- Job: hang the pivot of a sprung wheel arm under the chassis of an indoor delivery robot.
- Above: a flat steel plate with two M6 threads, 38 mm apart fore and aft, midway about the pivot.
- Pivot: a 10 mm steel pin across the robot, 20 mm below the plate. The arm is 43 mm wide over its bush flanges and swings 4.3° down and 3.6° up.
- Beside it: a tyre of 170 mm diameter, its axle 100 mm behind the pivot and 39 mm above it, turns with its inner face 27 mm outboard of the arm's centre line.
- Below: nothing may hang more than 36 mm under the plate.
- Load: at full bump the wheel, which stands outboard, pushes the outer end of the pin up with about 900 N and pulls the inner end down with about 650 N.
- Indoors, with wet floors.
- 300 a year.

The tyre sets the wall. An inside gap of 43.5 mm gives the arm 0.5 mm of play. Walls of 3 mm then leave 2.25 mm where the bracket's rear end reaches beside the tyre, and 4 mm would leave only 1.25.

One U of S235 steel does the job, laser-cut, bent twice and zinc plated. No welds are needed, and 300 a year don't pay for a stamping tool. The two 10 mm eyes are reamed after bending, so that they line up for the pin.

The base is 56 mm long, which holds both screws in 6.6 mm holes. The cheeks taper from there to the eyes and end 12 mm below the pin's centre, 32 mm under the plate.

The inner cheek's pull bends the base at the edge of the screw heads: 650 N x 18 mm / 84 mm³ = 140 MPa, under the yield of 235.

The part in FreeCAD (millimetres):

```python
"""Pivot bracket. It hangs under the chassis plate, but is drawn upside down: z = 0 is the face that meets the plate, and z counts downward from there."""

import math
import FreeCAD as App
import Part
from FreeCAD import Vector

CLEAR = {3: 3.4, 4: 4.5, 5: 5.5, 6: 6.6, 8: 9}  # clearance holes
PLATE_Z = 66
ARM_W = 40
PIVOT_Z = 46
PIN_D = 10
BUSH_FLANGE = 1.5
CLEVIS_T, CLEVIS_L, CLEVIS_GAP, CLEVIS_SCREWS = 3, 56, ARM_W + 2 * BUSH_FLANGE + 0.5, 19


def symmetric(half):
    """The corners of half an outline, and back along their mirror image."""
    return half + [(-a, *rest) for a, *rest in half[::-1]]


def outline(corners, across):
    """An upright face through corners, each rounded by its radius if it has one."""
    spots = [across * corner[0] + Vector(0, 0, corner[1]) for corner in corners]
    turns = []
    for k, (spot, corner) in enumerate(zip(spots, corners)):
        if corner[2:]:
            radius = corner[2]
            back = (spots[k - 1] - spot).normalize()
            ahead = (spots[(k + 1) % len(spots)] - spot).normalize()
            angle = back.getAngle(ahead) / 2
            reach = radius / math.tan(angle)
            middle = spot + (back + ahead).normalize() * (radius / math.sin(angle) - radius)
            turns.append([spot + back * reach, middle, spot + ahead * reach])
        else:
            turns.append([spot])
    edges = []
    for k, turn in enumerate(turns):
        edges.append(Part.LineSegment(turns[k - 1][-1], turn[0]).toShape())
        if len(turn) == 3:
            edges.append(Part.Arc(*turn).toShape())
    return Part.Face(Part.Wire(edges))


half, rise, eye = CLEVIS_GAP / 2 + CLEVIS_T, PLATE_Z - PIVOT_Z, 12

# the section of the bent sheet
section = [(CLEVIS_GAP / 2, CLEVIS_T, CLEVIS_T), (CLEVIS_GAP / 2, rise + eye), (half, rise + eye), (half, 0, 2 * CLEVIS_T)]
clevis = outline(symmetric(section), Vector(1, 0, 0))
clevis.translate(Vector(0, -CLEVIS_L / 2, 0))
clevis = clevis.extrude(Vector(0, CLEVIS_L, 0))

cheek = [(CLEVIS_L / 2, -1), (CLEVIS_L / 2, 14, 4), (eye, rise + eye, 10)]
sides = outline(symmetric(cheek), Vector(0, 1, 0))
sides.translate(Vector(-half - 1, 0, 0))
clevis = clevis.common(sides.extrude(Vector(2 * (half + 1), 0, 0)))

clevis = clevis.cut(Part.makeCylinder(PIN_D / 2, 2 * (half + 1), Vector(-half - 1, 0, rise), Vector(1, 0, 0)))
for y in (-CLEVIS_SCREWS, CLEVIS_SCREWS):
    clevis = clevis.cut(Part.makeCylinder(CLEAR[6] / 2, CLEVIS_T + 2, Vector(0, y, -1)))

result = clevis
Part.show(result)
```
